The last pinion of a servo drives its output wheel, 42 teeth of module 0.4, 20°, shifted −0.4 and 4.0 mm thick, at a distance of 11.0 mm, with 292 N at the teeth when stalled. Taking heights from that wheel's lower face, the pinion runs on a 1.98 mm hardened axle between another gear at 0.05 mm and a bush at 6.7 mm, and carries a hardened wheel from 4.5 to 6.5 mm, with a ground 5.0 mm bore, which brings in 0.80 N m and adds 111 N of side load in the same direction. It turns at up to 215 rpm in grease, indoors; the yearly need is 200,000.

Distance and module give 11.0 / 0.2 = 55 teeth in all, so this pinion has 13. A shift of +0.4 suits the wheel, prevents undercut and thickens the roots.

About 3.85 mm of face is shared, so the root sees 292 / (3.85 × 0.4 × 0.4) = 470 MPa. That calls for case-hardening steel, hobbed, hardened and ground. The root circle is 4.52 mm, which leaves 1.2 mm of steel round the bore.

The pinion is 6.4 mm long, 0.25 mm less than its room. Over the upper 2.05 mm the teeth are shortened to 5.035 mm; the driving wheel presses on there against the shoulder that the full teeth form. The 0.035 mm of interference carries the torque by friction.

The bore is 2.03 mm, for 0.05 mm of play. The two side loads, about 400 N, spread over its length as 400 / (1.98 × 6.2) = 33 MPa.

CAD program (CadQuery, mm):

```python
"""Third pinion, drawn upside down: z = 0 is its upper end, 6.55 mm above the output wheel's lower face."""

from math import acos, cos, pi, radians, sin, tan
import cadquery as cq

LEAD_IN = 0.3


class Gear:
    """Spur teeth of 20 degrees."""

    def __init__(self, module, teeth, shift, thinning):
        self.module = module
        self.teeth = teeth
        self.shift = shift
        self.thinning = thinning
        self.pitch_r = module * teeth / 2
        self.tip_r = self.pitch_r + module * (1 + shift)
        self.root_r = self.pitch_r - module * (1.25 - shift)


PRESSURE_ANGLE, SHIFT = 20, 0.4
PINION = (SHIFT, 0.01)
PINION_3 = Gear(0.4, 13, *PINION)
WHEEL_3_T = 2.0
PINION_3_L = 6.4
LARGE_SEAT_D = 5.0
SEAT_PROUD = 0.05
EDGE = 0.1
WHEEL_3_PRESS = 0.035
PINION_BORE = 2.03


def gear_outline(gear):
    """Involute teeth, the first of them on +x."""
    angle = radians(PRESSURE_ANGLE)
    base_r = gear.pitch_r * cos(angle)
    thickness = gear.module * (pi / 2 + 2 * gear.shift * tan(angle)) - gear.thinning
    involute = lambda a: tan(a) - a
    half = lambda r: thickness / 2 / gear.pitch_r + involute(angle) - involute(acos(min(base_r / r, 1)))
    at = lambda r, a: (r * cos(a), r * sin(a))
    start_r = base_r
    middle_r = (start_r + gear.tip_r) / 2
    pitch = 2 * pi / gear.teeth
    outline = cq.Workplane("XY").moveTo(*at(gear.root_r, -half(start_r)))
    for middle in (k * pitch for k in range(gear.teeth)):
        outline = (
            outline
            .lineTo(*at(start_r, middle - half(start_r)))
            .threePointArc(at(middle_r, middle - half(middle_r)), at(gear.tip_r, middle - half(gear.tip_r)))
            .threePointArc(at(gear.tip_r, middle), at(gear.tip_r, middle + half(gear.tip_r)))
            .threePointArc(at(middle_r, middle + half(middle_r)), at(start_r, middle + half(start_r)))
            .lineTo(*at(gear.root_r, middle + half(start_r)))
            .threePointArc(at(gear.root_r, middle + pitch / 2), at(gear.root_r, middle + pitch - half(start_r)))
        )
    return outline.close()


def half_section(*points):
    """A section to revolve about z, from (radius, z) corners."""
    return cq.Workplane("XZ").polyline(points).close()


def chamfered_bore(d, z0, z1, edge=EDGE):
    return half_section((0, z0), (d / 2 + edge, z0), (d / 2, z0 + edge), (d / 2, z1 - edge), (d / 2 + edge, z1), (0, z1))


gear = PINION_3
length = PINION_3_L
seat_d = LARGE_SEAT_D + WHEEL_3_PRESS
wheel_t = WHEEL_3_T

seat_r, seat_l = seat_d / 2, wheel_t + SEAT_PROUD
seat = half_section((seat_r - EDGE, 0), (2 * seat_r, 0), (2 * seat_r, seat_l), (seat_r, seat_l), (seat_r, LEAD_IN))
bore = chamfered_bore(PINION_BORE, 0, length)

result = (
    gear_outline(gear)
    .extrude(length)
    .cut(seat.revolve(360, (0, 0, 0), (0, 1, 0)))
    .cut(bore.revolve(360, (0, 0, 0), (0, 1, 0)))
)
```
